- Closes the open end of a robot's hollow arm. People see it and brush against it.
- Datum: the middle of the arm's sawn end face.
- The arm is 124 wide and 60 high, with flanks crowned by 2 mm and 3 mm edge radii. Its middle cell is 88 × 36 inside.
- Four M4 threads at (±54, ±24.5), 10 mm deep.
- At one end, the arm turns about an upright axis 66 mm inside the face. Fixed parts begin 102.7 mm from that axis.
- Both ends take the same piece.
- It bears no load but a knock; dry, indoors.
- 1,200 a year.

At 1,200 a year, a visible closed shape with no load is a job for a mould. ABS gives a coloured surface without paint and takes knocks.

The outside continues the arm's profile and curves from 5 mm high at the flanks to 20 mm in the middle. Its farthest corner passes about 94 mm from the turning axis, nearly 9 mm clear of the fixed parts. Walls are 2.5 mm with 1° of draft.

Two ribs, 69 mm long, reach 3 mm into the middle cell with about 0.3 mm of play above and below, so the cap is centred in height before any screw goes in. The four M4 heads sink into 8 mm wells and sit on 3 mm of plastic. Each well has its own tube of wall, so the screws press straight on the arm's end and don't bend the shell.

The model, in build123d:

```python
"""End cap."""

import math
from collections import namedtuple
from functools import cache
from build123d import *

def tan(angle):
    return math.tan(math.radians(angle))


def both_sides(*points):
    return [(x, side * y) for x, y in points for side in (1, -1)]


ARM_HEIGHT = 60
CLEARANCE = {2.5: 2.9, 3: 3.4, 4: 4.5, 5: 5.5, 8: 9, 10: 10.5}
Tapped = namedtuple("Tapped", "points size depth through", defaults=[False])
ARM_WIDTH = 124
ARM_CROWN = 2
ARM_EDGE = 3
ARM_SKIN = 12
ARM_CELL = 88
CAP_THREADS = Tapped(both_sides((-54, 24.5), (54, 24.5)), 4, 10.2)
CAP_HEIGHT, CAP_SIDE, CAP_WALL, CAP_SEAT, CAP_BORE, CAP_EDGE = 20, 5, 2.5, 3, 8, 2


def chamfered(profile):
    """The corners of a profile; a third number chamfers that corner."""
    out = []
    for k, (r, z, *size) in enumerate(profile):
        here = Vector(r, z)
        cuts = [here + (Vector(*profile[j % len(profile)][:2]) - here).normalized() * size[0] for j in (k - 1, k + 1)] if size else [here]
        out += [(p.X, p.Y) for p in cuts]
    return out


def outline(corners):
    """A polygon; a third number rounds that corner."""
    with BuildSketch() as sketch:
        with BuildLine():
            Polyline([c[:2] for c in corners], close=True)
        make_face()
        for x, y, *radius in corners:
            if radius:
                fillet(sketch.vertices().sort_by_distance((x, y, 0))[0], radius[0])
    face = sketch.face()
    return face if face.normal_at().Z > 0 else -face


def spun(profile):
    """A solid of revolution about z, from its (r, z) corners."""
    return Solid.revolve(Plane.XZ * outline(chamfered(profile)), 360, Axis.Z)


def rounded(width, height, radius, at=(0, 0)):
    return Pos(*at) * outline([(x * width / 2, y * height / 2, radius) for x, y in ((1, 1), (-1, 1), (-1, -1), (1, -1))])


def level(z):
    return Plane.XY.offset(z)


def sink(tool, points, plane):
    with Locations(*[plane.location * Pos(*p) for p in points]):
        add(tool, mode=Mode.SUBTRACT)


def arm_outline(inset=0):
    """The profile's outside, about its middle: flat above and below, with crowned flanks."""
    y, z = ARM_WIDTH / 2 - inset, ARM_HEIGHT / 2 - inset
    with BuildSketch() as sketch:
        with BuildLine():
            for side in (1, -1):
                ThreePointArc((side * (y - ARM_CROWN), -z), (side * y, 0), (side * (y - ARM_CROWN), z))
                Line((y - ARM_CROWN, side * z), (ARM_CROWN - y, side * z))
        make_face()
        fillet(sketch.vertices(), max(ARM_EDGE - inset, 1))
    return sketch.face()


def cap_body(wall):
    """The cap's outside, or with wall its room."""
    radius = ((ARM_WIDTH / 2) ** 2 + (CAP_HEIGHT - CAP_SIDE) ** 2) / (2 * (CAP_HEIGHT - CAP_SIDE))
    with BuildPart() as body:
        loft([arm_outline(wall), level(CAP_HEIGHT + 1) * arm_outline(wall + (CAP_HEIGHT + 1) * tan(1))])
        with Locations(Pos(0, 0, CAP_HEIGHT - radius) * Rot(90, 0, 0)):
            Cylinder(radius - wall, 2 * ARM_HEIGHT, rotation=(0, 0, -90), mode=Mode.INTERSECT)
        fillet(body.faces().sort_by(SortBy.AREA).filter_by(GeomType.CYLINDER)[-1].edges(), CAP_EDGE / 3 if wall else CAP_EDGE)
    return body.part


def cap_lips():
    """Two ribs, which reach into the profile and centre the cap."""
    z, reach = ARM_HEIGHT / 2 - ARM_SKIN - 0.2, ARM_CELL / 2 - 9.5
    with BuildPart() as lips:
        for side in (1, -1):
            loft([level(-3) * rounded(2 * reach, 1.2, 0.5, (0, side * (z - 0.7))), level(CAP_HEIGHT) * rounded(2 * reach + 0.5, 1.7, 0.5, (0, side * (z - 0.7)))])
        with Locations((0, 0, -3)):
            Box(ARM_WIDTH, ARM_HEIGHT, CAP_HEIGHT + 3, align=(Align.CENTER, Align.CENTER, Align.MIN), mode=Mode.INTERSECT)
    return lips.part


@cache
def cap_room():
    with BuildPart() as room:
        add(cap_body(CAP_WALL))
        for at in CAP_THREADS.points:
            add(Pos(*at) * spun([(0, 0), (CAP_BORE / 2 + 1.8, 0), (CAP_BORE / 2 + 2.2, CAP_HEIGHT), (0, CAP_HEIGHT)]), mode=Mode.SUBTRACT)
        add(cap_lips(), mode=Mode.SUBTRACT)
    return room.part


def counterbore(hole, head, seat, top):
    """A moulded screw hole, open toward +z."""
    return spun([(0, 0), (hole / 2, 0), (hole / 2, seat), (head / 2, seat), (head / 2 + (top - seat) * tan(1), top), (0, top)])


with BuildPart() as cap:
    add(cap_lips())
    split(bisect_by=Plane.XY, keep=Keep.BOTTOM)
    add(cap_body(0))
    add(cap_room(), mode=Mode.SUBTRACT)
    sink(counterbore(CLEARANCE[4], CAP_BORE, CAP_SEAT, CAP_HEIGHT), CAP_THREADS.points, Plane.XY)

result = cap.part
```
